A hand exoskeleton docks on a forearm rest, and this piece holds it there. Rest coordinates in mm: x from the nose, z from the table.

1. Recessed seat on the rest: floor at z 61, x 27.7 to 129.3, y ±34.3, corner radii 27.3 in front and 6.3 behind. M3 threads at (61, ±22) and (120, ±25).
2. The exoskeleton lies back down, fingers toward the nose. The middle of its wrist edge is at (83.5, 12, 89.5), turned 10.5 degrees sideways, pitched 3 and rolled 5.5.
3. Its 3 mm plate, arched to 215 radius, has a slot 3.4 to 10.6 from that edge and 52 wide.
4. Four support blocks end in flats 24 below the plate, about 40 from the edge, at 8.3 and 25 either side of the middle, tilted with the arch by 2 and 6 degrees. Each can be set from 3 back to 9 forward, along lines that fan by 2.25 and 6.75 degrees.
5. It bears a hand pressing with 25 N.
6. One finger releases it, with less than 10 N.

Quantity: 100 a year.

The plate's slot is the only thing to hold, so a rigid hook goes through it. The hook is 6.8 mm long against the slot's 7.2. The plate drops over it and slides 2.8 mm back under the lip. The hook carries the load, and the latch only has to stop the slide.

The latch is a leaf 5.6 mm wide and 4 mm thick. Its tooth fills the slot behind the hook. Pressing the tab, 54 mm from the leaf's root, must draw the tooth down by up to 2.5 mm. With a modulus of 1,700 MPa that takes about 7 N. The tooth tips with the leaf, by about 8 degrees, and its end swings 2.5 mm toward the tab. A gap of 2.5 mm in its shaft would leave nothing for print tolerance, and a tooth that rubs there could push the force past 10 N. So the shaft runs out through the post's end, 4 mm from the tooth, and has no wall on that side.

Hook, leaf and the tunnel round it are undercut in different directions. Sintered PA12 makes them in one piece, without a separate spring or pivot.

Four pads, 17 mm long, meet the support blocks at every setting, so the fingers' end does not hang on the hook alone. Cut off at the insert's round front corner, the index finger's pad would keep about 8.5 mm along its middle, and a block set 9 forward would all but miss it. So this pad runs on past the corner as a shelf, 1.3 to 2.2 mm thick, whose underside at z 65 stays just above the rest's rim. Even all 25 N, 5 mm out on a section 10 mm wide and 1.9 thick, bend it to about 21 MPa, less than half of what sintered PA12 bears. The floor is 3.5 mm thick inside a 5 mm rim.

The part in CadQuery (millimetres):

```python
"""Mounting insert, in the rest's coordinates.

Hook, pads and latch are drawn in the frame of the exoskeleton, here called the brace: x from the middle of its wrist edge
toward the fingers, y toward the thumb, z from the plate down to the rest.
"""

from math import radians, sin
import cadquery as cq

FINGERS = ("index", "middle", "ring", "little")
BRACE_AT, BRACE_YAW, BRACE_PITCH, BRACE_ROLL = (83.5, 12, 89.5), 10.5, 3, -5.5
M3_CLEAR = 3.4
SUPPORT_H = 24
SETTINGS = (-3, 0, 3, 6, 9)
PLATE_T = 3
ARCH_R = 215
FINGER_ROLL, FINGER_FAN, HINGE_X = 4, 4.5, 41
FINGER_STEPS = {name: 1.5 - k for k, name in enumerate(FINGERS)}
ARCH_WINDOWS = ((3.4, 10.6, 0, 3.4), (44, 79, 6, 3), (85, 96.5, 11, 4))  # the plate's openings: from x, to x, reach past the arch, corner radius; the hook uses the first
DECK_Z, INSERT_TOP, INSERT_X, INSERT_HALF, INSERT_WELL = 61, 66, (28, 129), 34, 1.5
INSERT_SCREWS = ((61, -22), (61, 22), (120, -25), (120, 25))
POST_HALF, POST_BACK, POST_FOOT, DOCK_PLAY, DOCK_SLIDE, HOOK_HALF, HOOK_T = 26, -5, (16, 32), 0.2, 2.8, 5.8, 3
LATCH_X, LATCH_Y, LATCH_Z, LATCH_GAP, TOOTH_Y, LATCH_TAB, DOCK_PAD_W = (0.2, 5.8), (-47, 14), (14, 18), 0.6, (-22, -14), 13, 10
SHELF_Z, SHELF_ROOM = 65, ((20, 50), (15, 40))  # the shelf's underside, above the rest's rim, and the room in x and y that its pad may fill


def span(xs, ys, zs):
    """A box from its three ranges."""
    return cq.Workplane("XY", origin=(xs[0], ys[0], zs[0])).box(
        xs[1] - xs[0], ys[1] - ys[0], zs[1] - zs[0], centered=False
    )


def finger_seat(step):
    """On the plate, where a finger's support block stands at setting 0, so many finger pitches from the middle."""
    setback = (abs(step) - 0.5) * ARCH_R * radians(FINGER_ROLL) * sin(radians(FINGER_FAN))
    return (
        cq.Location((HINGE_X - setback, 0, 0))
        * on_arch(step * FINGER_ROLL)
        * cq.Location((0, 0, 0), (0, 0, 1), step * FINGER_FAN)
    )


def on_arch(angle):
    return cq.Location((0, 0, -ARCH_R), (1, 0, 0), -angle) * cq.Location((0, 0, ARCH_R))


SEATS = {name: finger_seat(step) for name, step in FINGER_STEPS.items()}
BRACE = (
    cq.Location(BRACE_AT, (0, 0, 1), BRACE_YAW)
    * cq.Location((0, 0, 0), (0, 1, 0), BRACE_PITCH)
    * cq.Location((0, 0, 0), (1, 0, 0), BRACE_ROLL)
    * cq.Location((0, 0, 0), (0, 1, 0), 180)
)


def insert_block(bottom, top, grown=0):
    front, rear, half = INSERT_X[0] - grown, INSERT_X[1] + grown, INSERT_HALF + grown
    return (
        span((front, rear), (-half, half), (bottom, top))
        .edges("|Z and <X").fillet(27 + grown)
        .edges("|Z and >X").fillet(6 + grown)
    )


def dock_bounds():
    """Post and pads end at the insert's outline. Only the index finger's pad runs on past it, as a shelf over the rest's edge"""
    return insert_block(DECK_Z, DECK_Z + 50).union(span(*SHELF_ROOM, (SHELF_Z, SHELF_Z + 10)))


def dock_post():
    """In the brace's frame. The wrist slot drops over a rigid hook, and the brace slides back under its lip"""
    first, last = ARCH_WINDOWS[0][:2]
    back, neck, under = first + DOCK_PLAY + DOCK_SLIDE, last - DOCK_PLAY, -PLATE_T - DOCK_PLAY
    tip, top = neck + DOCK_SLIDE, under - HOOK_T

    side = cq.Workplane("YZ", origin=(POST_BACK, 0, 0))
    arch = side.center(0, -ARCH_R).circle(ARCH_R).extrude(neck - POST_BACK)
    post = (
        cq.Workplane("YZ", origin=(POST_BACK, 0, 0))
        .polyline([(-POST_HALF, -PLATE_T), (POST_HALF, -PLATE_T), (POST_HALF, 4), POST_FOOT, (-POST_HALF, POST_FOOT[1])])
        .close()
        .extrude(neck - POST_BACK)
        .cut(arch)
    )

    profile = cq.Sketch().polygon([
        (back, 1), (back, top + 1.5), (neck - 0.5, top), (tip, top), (tip, under - 0.5),
        (tip - 0.8, under), (neck, under), (neck, 1), (back, 1),
    ])
    for x, y, radius in ((back, top + 1.5, 1.5), (neck - 0.5, top, 3), (tip, top, 1.5)):
        profile = profile.reset().vertices(cq.selectors.NearestToPointSelector((x, y, 0))).fillet(radius)
    hook = (
        cq.Workplane("XZ")
        .placeSketch(profile.reset())
        .revolve(2 * HOOK_HALF, (0, -ARCH_R, 0), (1, -ARCH_R, 0))
        .rotate((0, 0, -ARCH_R), (1, 0, -ARCH_R), -HOOK_HALF)
    )
    post = post.union(hook)

    # tunnel for the latch
    post = post.cut(span((LATCH_X[0] - LATCH_GAP, back), LATCH_Y, (LATCH_Z[0] - 1, LATCH_Z[0] - 1 + POST_FOOT[1])))
    # shaft for its tooth, open at the post's end, toward which the tooth swings
    post = post.cut(span(
        (first + DOCK_PLAY - LATCH_GAP, back),
        (-POST_HALF - 1, TOOTH_Y[1] + 1),
        (-PLATE_T, POST_FOOT[1] - PLATE_T),
    ))

    # a pad for the support block, long enough for every setting
    pad = span(
        (SETTINGS[0] - 3, SETTINGS[-1] + 2),
        (-DOCK_PAD_W / 2, DOCK_PAD_W / 2),
        (SUPPORT_H, SUPPORT_H + 12),
    ).edges("|Z").fillet(1)
    for name in FINGERS:
        post = post.union(pad.val().moved(SEATS[name]))
    return post


def dock_latch():
    """A leaf whose tooth fills the slot behind the hook. A finger presses its tab down, beside the wrist, to free the brace"""
    middle = sum(LATCH_X) / 2
    leaf = span(LATCH_X, (LATCH_Y[0] + 1, LATCH_Y[1] + 1), LATCH_Z)
    tab = span(
        (middle - LATCH_TAB / 2, middle + LATCH_TAB / 2),
        (LATCH_Y[0], LATCH_Y[0] + LATCH_TAB),
        LATCH_Z,
    ).edges("|Z").fillet(3)
    tooth = (
        span((ARCH_WINDOWS[0][0] + DOCK_PLAY, LATCH_X[1]), TOOTH_Y, (-PLATE_T, LATCH_Z[0]))
        .faces("<Z").edges().chamfer(0.3)
    )
    return leaf.union(tab).union(tooth)


screws = (
    cq.Workplane("XY", origin=(0, 0, DECK_Z))
    .pushPoints(INSERT_SCREWS)
    .circle(M3_CLEAR / 2)
    .extrude(INSERT_TOP - DECK_Z)
)

result = (
    insert_block(DECK_Z, INSERT_TOP)
    .faces(">Z").edges().fillet(1)
    .cut(insert_block(INSERT_TOP - INSERT_WELL, INSERT_TOP, -3))
    .union(dock_post().val().moved(BRACE))
    .intersect(dock_bounds())
    .union(dock_latch().val().moved(BRACE))
    .cut(screws)
)
```
